- Holds a small picking arm out from the side frame of a robot's carriage, on a horizontal axis.
- Datum: z along that axis from the frame's pad.
- Pad: 114 across, with four M6 threads on a 96 circle, at 45° to the vertical. The arm's cable comes through a 20 mm hole, 15 below the centre.
- The arm's first joint has its vertical axis at z 173. Its socket, bore 80.06, is open from z 91.5 to a seat at z 115, with six evenly spaced radial M4 screws at z 108, two of them level.
- The cable runs on inside to the joint.
- Loads: 100 N·m from the shoulder at peak, 100 N·m from the first joint about its vertical axis at peak, plus 17 kg of arm and item at z 173.
- The arm should not nod when it stops.
- 100 a year.

A round socket at one end and a round pad at the other call for a flanged tube, turned from 6061 in two chuckings. A casting would need a tool for only 100 a year.

The tube is 80 outside, so it slides straight into the joint's socket, and 115 long, so it ends on the seat. With a 66 mm bore the wall is 7 mm. That gives the M4 screws 7 mm of thread and leaves ample room for the cable.

At the pad the up-and-down moment is 100 N·m plus 17 kg × 9.81 × 0.173 m, together 129 N·m. The first joint adds 100 N·m sideways, at right angles to it, which makes 163 N·m. In this tube that is about 6 MPa, so the wall is set by threads and stiffness.

The flange is 114 across, like the pad, and 10 thick. Its four M6 screws stand in pairs 68 mm apart, and the worst loaded takes about 1.7 kN: 0.95 kN from the up-and-down moment and 0.74 kN from the sideways one. The tube leaves about 80 mm between flange and socket for a long key.

The part in CadQuery (millimetres):

```python
"""Pedestal. z runs from the pad on the carriage's rail to the base joint's neck."""

import cadquery as cq

CLEAR = {2: 2.4, 2.5: 2.9, 3: 3.4, 4: 4.5, 5: 5.5, 6: 6.6, 8: 9, 10: 11, 12: 13.5}  # ISO 273 clearance holes
LEAD_IN = 0.5
HEAVY_T = 12
CAR_HALF = 375
TUBE = 40
CAR_IN = CAR_HALF - TUBE

# The large joint module
LARGE_NECK = 72  # barrel axis to the output face that the neck stands on
LARGE_SPIGOT = 80  # diameter of the hub that the neck slides over
LARGE_HUB = 14  # its height

NECK_SCREWS = 6
ARM_Y = 150
PEDESTAL_FLANGE_R = 57
PEDESTAL_FLANGE_T = 10
PEDESTAL_SCREW_R = 48

r, bore, end = LARGE_SPIGOT / 2, LARGE_SPIGOT / 2 - 7, CAR_IN - HEAVY_T - ARM_Y - LARGE_NECK + LARGE_HUB

pedestal = (
    cq.Workplane("XY")
    .circle(PEDESTAL_FLANGE_R)
    .extrude(PEDESTAL_FLANGE_T)
    .faces(">Z").edges().chamfer(1)
    .faces("<Z").edges().chamfer(LEAD_IN)
    .union(cq.Workplane("XY").circle(r).extrude(end))
    .faces(">Z").edges().chamfer(1)
    .cut(cq.Workplane("XY").circle(bore).extrude(end))
    .faces("<Z or >Z").edges(cq.selectors.RadiusNthSelector(0)).chamfer(LEAD_IN)
)

screws = (
    cq.Workplane("XY")
    .polarArray(PEDESTAL_SCREW_R, 45, 360, 4)
    .circle(CLEAR[6] / 2)
    .extrude(PEDESTAL_FLANGE_T)
)
pedestal = pedestal.cut(screws)

# Flat radial holes for the neck's screws
spot = cq.Workplane("YZ", origin=(r, 0, end - LARGE_HUB / 2)).circle(4 / 2).extrude(-10)
for k in range(NECK_SCREWS):
    pedestal = pedestal.cut(spot.rotate((0, 0, 0), (0, 0, 1), 360 * k / NECK_SCREWS))

result = pedestal
```
